- Carries a turning drive and gripping head under a moving carriage.
- Datum: the beam's middle line, on the drive's top face; x back, y along the beam, z up.
- Drive: 138 mm round flange centred at x = -40, y = 0; four M8 threads on a 120 mm circle, at 45° to the axes. An 8 mm air tube and a 5 mm lead enter its hollow shaft from above.
- Back plate: inner face at x = 70, with room for four M6 screws at y = ±45 and ±115.
- Two hangers: 12 thick, 64 wide, centred at x = -76, y = ±100; M6 threads 20 mm to each side. They are cut to suit the floor's height.
- Room: 34 mm up to the beam, including screws and tube.
- Load: 105 kg with the drive and a 50 kg bag; 4 m/s² along x in an emergency stop (from 1.2 m/s in 0.3 s), its centre about 250 mm below.
- 25 a year.

The floor spans 146 mm between back plate and hangers, with the head hanging between them. An emergency stop loads it most: 105 x 4 x 0.25 = 105 N m. Across the shaft hole, 220 mm of 12 mm plate has a section modulus of 5,280 mm³, so that moment gives about 20 MPa. Strength would allow less. The back edge wouldn't: it takes M6 threads 16 mm deep, with 3 mm of metal above and below each.

6061 plate keeps the piece near 1.5 kg, all of which the carriage must accelerate.

The plate measures 182 x 270 mm. Its front edge, at x = -112, just covers the drive's flange, and the front corners are rounded to 25 mm. A 50 mm hole lets tube and lead bend down into the shaft. Above the plate 22 mm remain, enough for M8 heads and the tube.

The laser cuts the outline and leaves 1 mm on the back edge. That edge is then milled square to the faces, because the back plate is bolted flat against it: a slant of 0.2 mm over the 12 mm would tilt the floor by about 1°. Drilling and four edge threads finish the piece.

CAD program (build123d, mm):

```python
"""Carriage floor."""

import math
from collections import namedtuple
from functools import cache
from build123d import *

X = Vector(1, 0, 0)
Z = Vector(0, 0, 1)
UPRIGHT = (Align.CENTER, Align.CENTER, Align.MIN)
PITCH = {4: 0.7, 5: 0.8, 6: 1, 8: 1.25, 10: 1.5, 12: 1.75, 14: 2, 16: 2, 20: 2.5}
TAP_DRILL = {4: 3.3, 5: 4.2, 6: 5, 8: 6.8, 10: 8.5, 12: 10.2, 14: 12, 16: 14, 20: 17.5}
CLEAR = {4: 4.5, 5: 5.5, 6: 6.6, 8: 9, 10: 11, 12: 13.5, 14: 16, 16: 17.5, 20: 22}
SHAFT_HOLE = 50
Guide = namedtuple("Guide", "rail_w rail_h rail_screw seat w length h gap across along screw thread")
GUIDE_20 = Guide(20, 17.5, 5, 10, 44, 78, 30, 4.6, 32, 36, 5, 6.5)
BAR_BEAM_W = 80
PLATE_T = 12  # all aluminium plates
BRIDGE_X = -1360
Y_BLOCKS = (-100, 100)
CHEEK_IN = BAR_BEAM_W / 2 + GUIDE_20.h  # from a beam's middle to its guide blocks' faces
FLOOR_FRONT = -112
FLOOR_HALF = 135
FLOOR_SCREWS = (-115, -45, 45, 115)
HANGER_SCREWS = (-20, 20)
TURN_X = BRIDGE_X - 40
HOUSING_PCD = 120


def put(point, up=Z, along=None):
    """The place whose z axis is up and whose x axis is along."""
    return Plane(Vector(*point), x_dir=along or (X if abs(up.X) < 0.01 else Z.cross(up)), z_dir=up).location


def circle_of(pcd, count, start=0):
    turns = [math.radians(start + 360 * k / count) for k in range(count)]
    return [(pcd / 2 * math.cos(a), pcd / 2 * math.sin(a)) for a in turns]


def shifted(points, dx, dy):
    return [(x + dx, y + dy) for x, y in points]


def span(x0, x1, y0, y1, radius=0, mode=Mode.ADD):
    """A rectangle by its edges, in a sketch."""
    with Locations(((x0 + x1) / 2, (y0 + y1) / 2)):
        if radius:
            RectangleRounded(abs(x1 - x0), abs(y1 - y0), radius, mode=mode)
        else:
            Rectangle(abs(x1 - x0), abs(y1 - y0), mode=mode)


def pierce(points, d):
    with Locations(*points):
        Circle(d / 2, mode=Mode.SUBTRACT)


def boss(spots, way, d, length, mode=Mode.ADD):
    """Cylinders that start at the spots and run along way."""
    with Locations(*[put(p, way) for p in spots]):
        Cylinder(d / 2, length, align=UPRIGHT, mode=mode)


def drill(spots, way, d, depth):
    boss(spots, way, d, depth, Mode.SUBTRACT)


def drill_blind(spots, way, d, depth):
    """Holes that end in the drill's point."""
    drill(spots, way, d, depth)
    with Locations(*[put(Vector(*p) + way * depth, way) for p in spots]):
        Cone(d / 2, 0, 0.3 * d, align=UPRIGHT, mode=Mode.SUBTRACT)


def tap(spots, way, d, depth):
    """Blind tapped holes: the thread, and the tap drill's run-on."""
    drill(spots, way, d, depth)
    drill_blind(spots, way, TAP_DRILL[d], depth + 3 * PITCH[d])


TURN_DX = TURN_X - BRIDGE_X


@cache
def make_carriage_floor():
    """Lies under the bridge beam; x and y from the carriage's middle."""
    with BuildPart() as part:
        with BuildSketch() as plan:
            span(FLOOR_FRONT, CHEEK_IN, -FLOOR_HALF, FLOOR_HALF)
            fillet(plan.vertices().group_by(Axis.X)[0], 25)
            pierce([(TURN_DX, 0)], SHAFT_HOLE)
            pierce(shifted(TURN_SCREWS, TURN_DX, 0), CLEAR[8])
            pierce([(-CHEEK_IN - PLATE_T / 2, y + dy) for y in Y_BLOCKS for dy in HANGER_SCREWS], CLEAR[6])
        extrude(amount=PLATE_T)
        tap([(CHEEK_IN, y, PLATE_T / 2) for y in FLOOR_SCREWS], -X, 6, 16)
    return part.part


TURN_SCREWS = circle_of(HOUSING_PCD, 4, 45)

result = make_carriage_floor()
```
